Holds the battery under a small quadcopter and carries a removable 5 g camera below. Datum: craft's middle, x forward, z from the floor; mm.
- Belly: flat at z 32.8; screws 1.4 x 5 from above at (-12, ±12.2), (7, ±12.2)
- Cell: soft pouch 37 x 20 x 7, may swell to 8.2; slides in from the front; foam 6 thick behind it
- Door: rear face x 18; hinge pin 1 x 14 at x 26, z 22.2; opens 150° and needs a stop; its latch has a 1 mm barb, 4 wide, dropping behind x 16.6 to z 32.1
- Camera case: 20 wide, top z 20.8; side ledges 1 deep at z 11.7, x -12 and 7; top holes 2.35 across at x -12 and 4; foam pad 3 thick above it
- Camera comes off by fingernail
- 60,000 a year

The hooks for the camera and the catch for the latch stay loaded all the time, so I mould the tray in nylon, which creeps less than polypropylene, with 0.65 mm walls. The bay is 21.2 mm wide and 8.35 mm high under its front bridge, smooth and flared at the mouth, so a swollen pouch still slides out. Between the two bridges the belly is the roof, which saves weight.

Each screw column runs on downward as a hook, so screw and hook share one strong root. The hook thins from 1.7 mm to 1.1 mm. Springing 1 mm over 11.3 mm strains it by 1.5 x 2.1 / 11.3² = 2.5%, rib included, which nylon takes. Two pegs enter the camera's top and take side loads, so the hooks only pull.

A tongue under the floor carries the hinge knuckle, with a lug behind it that stops the door. Two slots in the floor let air to the cell.

The part in FreeCAD (millimetres):

```python
"""Battery tray."""

import math
import FreeCAD as App
import Part
from FreeCAD import Vector

WALL = 0.8
BELLY_Z = 32.8  # flat on which the battery tray lies
DRAFT = math.tan(math.radians(0.6))
PILOT_D = 1.1
PILOT_DEPTH = 4.8
TRAY_X, TRAY_W, TRAY_Z = (-19.8, 17.8), 22.5, 23
TRAY_WALL = 0.65  # tray and door are nylon, since hooks and latch stand under load for good
FLOOR_Z = TRAY_Z + TRAY_WALL
FLOOR_VENT = (-2.8, 7.1, 12.6, 4.2)  # two openings let air to the cell: x, y, length, width
REAR_BRIDGE_X, FRONT_BRIDGE_X, MOUTH_LEAD = -16.2, 11.3, 0.25  # the bridges clear a cell of 7.5 that has swollen by a tenth
STRAPS, STRAP_W, TRAY_SCREW_Y = (-12, 7), 3.6, 12.2
STRAP_RIB = (1.2, 0.4, 16.5)  # down the middle of each strap: width, height, lower end
HOOK, HOOK_H, HOOK_RAMP, LEDGE_Z = 1, 2.2, 0.3, 11.7  # barbs under the camera tub, which a fingernail lifts
HOOK_T = (1, 1.7)  # at the barb and under the tray
SEATS_X, SEAT_GAP, PEG_D, PEG_DEPTH = (STRAPS[0], 4), 0.2, 2.2, 1.8  # pegs on two seats locate the camera, and only with its lens ahead
HINGE = (26, 22.2)
HINGE_PIN = (1, 14)
KNUCKLE_R = 1.3
TONGUE_W = 10
TONGUE_Z = 22.5
APRON_X = 23.8
APRON_W = 13.4
STOP_LUG = (22.2, 23.6, 19.65)  # the open door bears on it: from x, to x, underside
LATCH_X = (15.6, 28)
LATCH_W = (4, 7.4)
CATCH_H = 0.3
CATCH_W = 12
CASE_W = 20
CASE_Z = (9.7, 20.8)


def block(x0, x1, y0, y1, z0, z1):
    return Part.makeBox(x1 - x0, y1 - y0, z1 - z0, Vector(x0, y0, z0))


def outline(z, r, corners):
    """A closed wire of arcs, given as (x, y, start angle, end angle), with lines between them."""
    arcs = [Part.makeCircle(r, Vector(x, y, z), Vector(0, 0, 1), start, end) for x, y, start, end in corners]
    edges = []
    for i, arc in enumerate(arcs):
        last = arcs[i - 1]
        edges += [Part.makeLine(last.valueAt(last.LastParameter), arc.valueAt(arc.FirstParameter)), arc]
    return Part.Wire(edges)


def drafted(x0, x1, y0, y1, small, large, r=0.0):
    """A block that has these sizes at the height large, and narrows by the draft toward the height small."""
    sections = []
    for z, less in ((small, DRAFT * abs(large - small)), (large, 0)):
        left, right, front, back = x0 + less + r, x1 - less - r, y0 + less + r, y1 - less - r
        if r:
            sections.append(outline(z, r, [(right, back, 0, 90), (left, back, 90, 180), (left, front, 180, 270), (right, front, 270, 360)]))
        else:
            sections.append(Part.makePolygon([Vector(x, y, z) for x, y in (
                (left, front), (right, front), (right, back), (left, back), (left, front))]))
    return Part.makeLoft(sections, True, True)


def post(x, y, d, tip, root):
    """A drafted post or core pin, d across at its tip."""
    return Part.makeCone(d / 2, d / 2 + DRAFT * (root - tip), root - tip, Vector(x, y, tip))


def profile_bar(x, reach, side, points):
    """A profile of (y, z) on one side of the tray, extruded by reach each way from x."""
    corners = [Vector(x - reach, side * y, z) for y, z in points]
    return Part.Face(Part.makePolygon(corners + corners[:1])).extrude(Vector(2 * reach, 0, 0))


TRAY_SCREWS = [(x, s * TRAY_SCREW_Y) for x in STRAPS for s in (-1, 1)]
BAY_Y = TRAY_W / 2 - TRAY_WALL
HOOK_Y, HOOK_Z, BARB_Y = CASE_W / 2 + 0.1, LEDGE_Z + 0.03, CASE_W / 2 - HOOK
CATCH_X = LATCH_X[0] + 1  # the face of the latch's barb


def hook_window(x, side):
    """The way of the steel that forms a hook's inner face, from above the floor."""
    return profile_bar(x, STRAP_W / 2 + 0.2, side, [
        (8.1, HOOK_Z - HOOK_RAMP), (BARB_Y, HOOK_Z - HOOK_RAMP), (HOOK_Y, HOOK_Z),
        (BAY_Y - 0.15, FLOOR_Z + 0.2), (7.8, FLOOR_Z + 0.2)])


def strap(x, side):
    """A ribbed screw column on the tray's side that runs down into a sprung hook for the camera."""
    tip, (thin, thick), (rib_w, rib_h, rib_z) = HOOK_Z - HOOK_H, HOOK_T, STRAP_RIB
    back = [(TRAY_SCREW_Y + 1.6, BELLY_Z), (TRAY_SCREW_Y + 1.4, BELLY_Z - 5), (BAY_Y - 0.2 + thick, TRAY_Z - 1)]
    rib = profile_bar(x, rib_w, side, [
        *((y + rib_h, z) for y, z in back), (HOOK_Y + thin + 0.2, rib_z), (BAY_Y + 0.6, BELLY_Z)])
    rib = rib.common(drafted(x - rib_w / 2, x + rib_w / 2, -20, 20, tip, BELLY_Z + 1))
    bar = profile_bar(x, STRAP_W, side, [
        (BAY_Y + 0.2, BELLY_Z), *back, (HOOK_Y + thin - 0.1, tip), (HOOK_Y + 0.2, tip), (BARB_Y, HOOK_Z - HOOK_RAMP - 0.3),
        (BARB_Y, HOOK_Z - HOOK_RAMP), (HOOK_Y, HOOK_Z), (BAY_Y - 0.15, FLOOR_Z), (BAY_Y + 0.2, FLOOR_Z)])
    bar = bar.common(drafted(x - STRAP_W / 2, x + STRAP_W / 2, -20, 20, tip - 1, BELLY_Z + 1))
    return bar.fuse(rib).removeSplitter()


def peg(x):
    """A peg for the camera, with a lead-in."""
    pin = post(x, 0, PEG_D, CASE_Z[1] - PEG_DEPTH, TRAY_Z)
    return pin.makeChamfer(0.5, [min(pin.Edges, key=lambda e: e.CenterOfMass.z)])


def tray_floor_window():
    """The way of the steel that forms the rear bridge, from below. It lies behind the longest cell."""
    return drafted(TRAY_X[0] + TRAY_WALL + 0.1, REAR_BRIDGE_X + 0.3, -BAY_Y + 0.1, BAY_Y - 0.1, BELLY_Z - TRAY_WALL, TRAY_Z - 1)


def mouth_flare():
    """The lead-in for the cell, on the side walls and under the bridge."""
    sections = []
    for x, more in ((TRAY_X[1] - 1, -0.2), (TRAY_X[1], MOUTH_LEAD - 0.05)):
        y, top = BAY_Y + more, BELLY_Z - WALL + more
        sections.append(Part.makePolygon([Vector(x, -y, FLOOR_Z), Vector(x, y, FLOOR_Z), Vector(x, y, top),
                                          Vector(x, -y, top), Vector(x, -y, FLOOR_Z)]))
    return Part.makeLoft(sections, True)


def floor_vent(side):
    x, y, length, width = FLOOR_VENT
    reach = (length - width) / 2
    slot = outline(TRAY_Z, width / 2, [(x + reach, side * y, -90, 90), (x - reach, side * y, 90, 270)])
    return Part.Face(slot).extrude(Vector(0, 0, TRAY_WALL))


(hx, hz), half = HINGE, TONGUE_W / 2
tray = drafted(*TRAY_X, -TRAY_W / 2, TRAY_W / 2, TRAY_Z, BELLY_Z, 0.3)
bay = drafted(REAR_BRIDGE_X, TRAY_X[1] + 2, -BAY_Y, BAY_Y, FLOOR_Z, BELLY_Z)
bay = bay.cut(block(FRONT_BRIDGE_X, TRAY_X[1] + 2, -TRAY_W, TRAY_W, BELLY_Z - WALL, BELLY_Z))
tray = tray.cut(bay)
tray = tray.cut([tray_floor_window(), mouth_flare(), *(hook_window(x, s) for x in STRAPS for s in (-1, 1))])
tray = tray.cut([floor_vent(s) for s in (-1, 1)])
tray = tray.fuse([strap(x, s) for x in STRAPS for s in (-1, 1)])
tray = tray.fuse([drafted(x - TRAY_WALL / 2, x + TRAY_WALL / 2, -7, 7, CASE_Z[1] + SEAT_GAP, TRAY_Z) for x in SEATS_X])
tray = tray.fuse([peg(x) for x in SEATS_X])
tray = tray.fuse(block(SEATS_X[1], APRON_X, -APRON_W / 2, APRON_W / 2, TONGUE_Z, FLOOR_Z))  # the tongue runs back under the floor to a seat
tip = block(APRON_X, hx + 0.6, -half, half, TONGUE_Z, FLOOR_Z)  # its tip, with the door's knuckle
tip = tip.fuse(Part.makeCylinder(KNUCKLE_R, TONGUE_W, Vector(hx, -half, hz), Vector(0, 1, 0)))
tray = tray.fuse(tip).removeSplitter()
mouth = block(FRONT_BRIDGE_X, FRONT_BRIDGE_X + 20, -BAY_Y + 0.1, BAY_Y - 0.1, FLOOR_Z, FLOOR_Z + 1)  # the mouth's floor falls by the draft
tray = tray.cut(mouth.rotated(Vector(FRONT_BRIDGE_X, 0, FLOOR_Z), Vector(0, 1, 0), math.degrees(DRAFT)))
tray = tray.fuse(drafted(*STOP_LUG[:2], -half + 2, half - 2, STOP_LUG[2], TRAY_Z, 0.5))
tray = tray.cut(Part.makeCylinder(HINGE_PIN[0] / 2 + 0.01, TONGUE_W, Vector(hx, -half, hz), Vector(0, 1, 0)))
tray = tray.fuse(block(CATCH_X + 0.05, TRAY_X[1], -CATCH_W / 2, CATCH_W / 2, BELLY_Z - 0.1, BELLY_Z + CATCH_H))  # the latch's catch, and its notch
tray = tray.cut(block(LATCH_X[0] - 1, CATCH_X + 0.05, -LATCH_W[0] / 2 - 0.5, LATCH_W[0] / 2 + 0.5, BELLY_Z - WALL, BELLY_Z))
tray = tray.cut([post(x, y, PILOT_D, BELLY_Z - PILOT_DEPTH, BELLY_Z + 1) for x, y in TRAY_SCREWS])

result = tray.removeSplitter()
Part.show(result)
```
